Please design the bar that carries the router's bed board. Three lie side by side in each machine, 360 mm between centres, which makes 1,800 a year.

Measure from the bench top and from the middle of the bed's length. The bar fits between the inner faces of a front and a rear cross member, at ±480 mm. Their tops are 40 mm above the bench, and the board must lie flush across them and the bars. Two supports, 20 mm high and 40 mm wide, cross below at ±160 mm.

The board with its work weighs up to 400 N, and a small heavy piece may put nearly all of that on one bar. Owners will change boards and add hold-downs, and shouldn't have to drill for them.

Between the supports at 20 mm and the board at 40 mm there is room for exactly 20 mm of height. Stiffness must therefore come from width and short spans. I use an 80 mm wide slotted profile, 20 x 80, in extruded 6063-T6. The supports leave no span longer than 320 mm, so even 400 N on one bar bends it little.

The four slots on top, 20 mm apart, take the board's screws and, with drop-in nuts, later hold-downs anywhere along the bed. The same four slots underneath take the brackets to the cross members and supports.

The length is 959 mm in a gap of 960. Half a millimetre at each end lets the bar drop in even when the saw cuts slightly long, and the brackets, not the ends, make the joint. So the ends need only a clean saw cut and no threads.

The model, in CadQuery:

```python
"""Bed bearer. It is drawn on end: its length runs along z from 0 to 959, and the middle of the bed lies at z = 479.5.
The section is centred on x = y = 0, which lies 30 mm above the bench in the machine."""

import cadquery as cq

GRID = 20
PROFILE_R = 1.5
CORE_D = 4.2  # core holes, at the tapping size of M5
LIP = 1.8
SLOT_HALF = [(4.6, 0), (3.1, -1.5), (3.1, -LIP), (5.5, -LIP), (5.5, -3.4), (2.8, -6.1)]
CELL = [(6.1, 2.8), (0, 8.2), (-6.1, 2.8), (-6.1, -2.8), (0, -8.2), (6.1, -2.8)]
BEAM_L = 1000  # over the outer faces of the two cross members, each 20 mm thick
BED_L = BEAM_L - 2 * GRID
BEARER_L = BED_L - 1  # half a millimetre of room at each end


def handed(points, hand):
    return [(hand * x, *rest) for x, *rest in points]


def symmetric(half):
    """A closed outline from its right half."""
    return half + handed(half[::-1], -1)


def flat_bar(cells, length):
    """V-slot 20 x (20 x cells)."""
    cores = [(k - (cells - 1) / 2) * GRID for k in range(cells)]
    mouths = [(x, GRID / 2, 0) for x in cores] + [(x, -GRID / 2, 180) for x in cores]
    mouths += [(cells * GRID / 2, 0, -90), (-cells * GRID / 2, 0, 90)]

    bar = (
        cq.Workplane("XY")
        .rect(cells * GRID, GRID)
        .extrude(length)
        .edges("|Z")
        .fillet(PROFILE_R)
    )

    # Slots whose mouths lie at (x, y), facing angle degrees from +y.
    slot = (
        cq.Workplane("XY")
        .polyline(symmetric([(SLOT_HALF[0][0], 1), *SLOT_HALF]))
        .close()
        .extrude(length)
    )
    for x, y, angle in mouths:
        bar = bar.cut(slot.rotate((0, 0, 0), (0, 0, 1), angle).translate((x, y, 0)))

    cell = cq.Workplane("XY").polyline(CELL).close().extrude(length)
    for x in cores[:-1]:
        bar = bar.cut(cell.translate((x + GRID / 2, 0, 0)))

    holes = cq.Workplane("XY").rarray(GRID, GRID, cells, 1).circle(CORE_D / 2).extrude(length)
    return bar.cut(holes)


result = flat_bar(4, BEARER_L)
```
